- Three of these hold a resolver on the rear face of a motor. When loosened, they must let it turn for zero setting. 9,000 a year.
- Datum: the motor's axis; radii in mm.
- Resolver: case radius 24.75, with a flange out to 26.2 at its foot. The flange stands 0.2 above the face round it.
- Screw: M3 at radius 30, tightened to 0.5 N·m; its head is 5.5 across.
- The raised face that supports the clamp ends at radius 33.5.
- Load: vibration of a robot arm; the resolver's own torque is negligible.
- Under a cover, dry.

The clamp is a small lever: its nose presses the flange, its heel rests on the motor's face and the screw pulls between them. Because the flange stands 0.2 mm proud, the nose always bears first.

The nose reaches 5 mm inward from the screw, to radius 25. That covers 1.2 mm of flange and leaves 0.25 mm to the case, so the resolver can still turn. The heel is a half circle of 4.25 mm radius and reaches past the edge of the face.

The screw gives about 0.5 / (0.2 × 0.003) = 830 N. With levers of 3.8 and 3.5 mm, about 400 N of it reaches the flange. Across the hole that bends the clamp to some 800 MPa, so it is hard-rolled 301 spring strip, 1.5 mm thick and 8.5 mm wide, which also needs no plating. The outline is flat, so it is laser cut and tumbled. The hole is 3.4 mm, and the nose has 0.8 mm corners.

The model, in CadQuery:

```python
"""Resolver clamp. The origin is on the screw's axis, with z = 0 on the side toward the flange; the nose points to -X, and the motor's axis is at x = -30."""

import cadquery as cq

CLAMP_CIRCLE = 60
CLAMP_W = 8.5
CLAMP_T = 1.5
CLAMP_R = 0.8
CLAMP_HOLE_D = 3.4
RESOLVER_D = 49.5
CLAMP_REACH = (CLAMP_CIRCLE - RESOLVER_D) / 2 - 0.25

nose = (
    cq.Workplane("XY")
    .center(-CLAMP_REACH / 2, 0)
    .rect(CLAMP_REACH, CLAMP_W)
    .extrude(CLAMP_T)
    .edges("|Z and <X")
    .fillet(CLAMP_R)
)

result = (
    cq.Workplane("XY")
    .circle(CLAMP_W / 2)
    .extrude(CLAMP_T)
    .union(nose)
    .faces(">Z")
    .workplane(origin=(0, 0, 0))
    .hole(CLAMP_HOLE_D)
)
```
